To lift a server out of its rack, two people pull one of these on each rail; it frees the last lock. Datum: x 0 at the strip's pin hole, at rest, forward positive; y from the rail's mid-height; depth from the web's inner face.

- The web, 1.21 mm thick, has a window 7.6 mm high from x −3.75 to 12.25. The server's wall may touch down close to its outer face.
- A shoulder rivet stands at (19.3, 0): shoulder 3 mm, head 5.6 mm, with 1.75 mm between web and head.
- The tab moves 8.5 mm forward and draws a 0.76 mm strip by a 1.8 mm hole at (0, −8.05), depth 0.93 to 1.69 mm. Another strip lies against the web below y −6.2.
- A bar passes at depth 3.4 mm, and a block beyond y 6.6. The rail's own flange comes in to y −9.9 at depth 2.4 mm.

Up to 30 N by finger; 120,000 a year.

The tab has to slide, guide itself and carry a pin, so it is a single acetal moulding, 37 mm long.

A post, 7.5 × 7.2 mm, runs in the window and meets both its ends, which gives the 8.5 mm of travel. It stops 0.2 mm below the web's outer face, so the server's wall can't pinch it. It therefore can't have a staked head to hold it in.

The shoulder rivet holds it instead. A stepped slot, 3.4 mm wide for the shoulder and 6 mm for the head, leaves a 1.65 mm layer under the head, with 0.1 mm of play. The slot is as long as the travel.

The finger plate is 1 mm thick with three ribs. Its deepest point is at 3.1 mm, just clear of the bar, and it ends at y 6 inside the block. Below y −6 the upper layer is left away for the two strips, and a 1.7 mm pin enters the lower one.

The model, in CadQuery:

```python
"""Disconnect tab. A guide rivet holds it, and its post stays below the rail's face, so that the chassis wall can't pinch it.

x runs forward, with the strip's pin hole at -295.8; y is from the rail's mid-height. z runs toward the server,
with the web's inner face at 8.39, so a depth is 8.39 - z.
"""

import cadquery as cq

T = 1.21
STRIP_T = 0.76
SMALL_D = 2
SLIDE_W = 9.6
INNER_Z = SLIDE_W - T
GUIDE_RIVET = (SMALL_D, 3, 1.75, 5.6, 0.7)
STRIP_Y = (-9.9, -6.2)
STRIP_Z = (7.55, 6.7)
STRIP_HOLE = 1.8
TAB_PULL = 8.5
TAB_X, TAB_POST, WINDOW_W = -295.8, 7.5, 7.6
TAB_GUIDE = (-276.5, 0)


def block(xs, ys, zs):
    size = [abs(b - a) for a, b in (xs, ys, zs)]
    return cq.Workplane("XY").box(*size, centered=False).translate((min(xs), min(ys), min(zs)))


def finger_tab(x, xs, strip_z):
    """A ribbed tab whose pin, at x, draws a strip."""
    under = strip_z - 0.05
    tab = block(xs, (STRIP_Y[0] + 0.3, 6), (under - 1, under))
    tab = tab.union(block(xs, (STRIP_Y[1] + 0.15, 6), (under, INNER_Z - 0.05)))
    pin = (
        cq.Workplane("XY", origin=(x, sum(STRIP_Y) / 2, under))
        .circle(STRIP_HOLE / 2 - 0.05)
        .extrude(STRIP_T)
    )
    tab = tab.union(pin)
    for rib in (1, 3.6, 6.2):
        tab = tab.union(block((xs[0] + rib, xs[0] + rib + 1.2), (-5, 5), (under - 1.35, under - 1)))
    return tab


_, shoulder, length, head, _ = GUIDE_RIVET
xs, half = (TAB_X - TAB_POST / 2, TAB_X + TAB_POST / 2), WINDOW_W / 2 - 0.2
tab = finger_tab(TAB_X, (xs[0], TAB_GUIDE[0] + 14), STRIP_Z[1])
tab = tab.union(block(xs, (-half, half), (STRIP_Z[1], SLIDE_W - 0.2)))
for width, top in ((shoulder, INNER_Z), (head, INNER_Z - length + 0.05)):
    slot = (
        cq.Workplane("XY", origin=(TAB_GUIDE[0] - TAB_PULL / 2, 0, top))
        .slot2D(TAB_PULL + width + 0.4, width + 0.4)
        .extrude(-4)
    )
    tab = tab.cut(slot)

result = tab
```
